This rack lets a hand knob drive one axis of a small sample stage. It is fixed to the stage's bed, while the pinion travels with the slide above it. The pinion is stainless 17-4PH at about 30 HRC, with 20 teeth of module 0.4 and a 20° pressure angle. Measured from the pinion's upright axis at mid-travel, it moves 25.4 mm each way along the rack. Its teeth stand from 0.3 to 4.2 mm above the bed's seat. The slide's underside passes 4.3 mm above that seat, and one of its ribs runs parallel to the travel 15.8 mm from the pinion's axis, behind the rack. A firm 10 N at the rim of the 34 mm knob puts 43 N on the teeth. Sixty a year, lightly greased, indoors.

The pinion sweeps 50.8 mm, so the rack is 60 mm long and has at least 4 mm to spare at each end. Its pitch line lies 4 mm from the pinion's axis.

It is 4 mm thick, which leaves 0.3 mm under the slide, and its back edge is 15 mm from the axis, 0.8 mm short of the rib. Nothing may stand proud, so three countersunk M3 screws, 25 mm apart, hold it down.

The pinion covers 3.7 mm of the tooth width. Tooth stress is 43/(3.7 × 0.4 × 0.48) = 61 MPa, which is low, so wear decides the material. 42CrMo4, bought already tempered to about 30 HRC, is as hard as the pinion but a different steel, and needs no heat treatment after cutting. The bar is milled first and its teeth are cut last, then it is blackened.

The part in CadQuery (millimetres):

```python
"""X rack. The pinion's axis at mid-travel stands at x 70.5, y -25, and the bed's seat lies at z 4."""

from math import pi, radians, tan
import cadquery as cq

CLEAR = {2: 2.4, 2.5: 2.9, 3: 3.4, 4: 4.5, 5: 5.5, 6: 6.6, 10: 11}  # ISO 273
BED_TOP, BED_END = 8, 100
COAX_X, COAX_Y = 70.5, -25
STAGE_MODULE, STAGE_TEETH = 0.4, 20  # 25.1 mm a turn
PINION_R = STAGE_MODULE * STAGE_TEETH / 2
RACK_T = 4
X_RACK_FRONT, X_RACK_START = -40, 40
X_RACK_SCREWS = [(x, -35) for x in (45, 70, 95)]


def rack(module, span, gap_at):
    """Corners (along, above the pitch line) of a rack's teeth, with a gap at gap_at."""
    pitch, lean = pi * module, tan(radians(20))
    tip, root = pitch / 4 + module * lean, pitch / 4 - 1.25 * module * lean
    gaps = [g for g in (gap_at + k * pitch for k in range(-99, 100)) if span[0] + pitch / 2 < g < span[1] - pitch / 2]
    flanks = [(-tip, module), (-root, -1.25 * module), (root, -1.25 * module), (tip, module)]
    return [(span[0], module), *[(g + s, h) for g in gaps for s, h in flanks], (span[1], module)]


teeth = [(x, COAX_Y - PINION_R + h) for x, h in rack(STAGE_MODULE, (X_RACK_START, BED_END), COAX_X)]
bar = (
    cq.Workplane("XY", origin=(0, 0, BED_TOP - RACK_T))
    .polyline([*teeth, (BED_END, X_RACK_FRONT), (X_RACK_START, X_RACK_FRONT)])
    .close()
    .extrude(RACK_T)
    .edges("|Z")
    .edges("<Y")
    .fillet(2)
)

# For ISO 10642 screws.
bar = (
    bar.faces(">Z")
    .workplane(origin=(0, 0, BED_TOP))
    .pushPoints(X_RACK_SCREWS)
    .cskHole(CLEAR[3], 2 * 1.12 * 3, 90)
)

result = bar
```
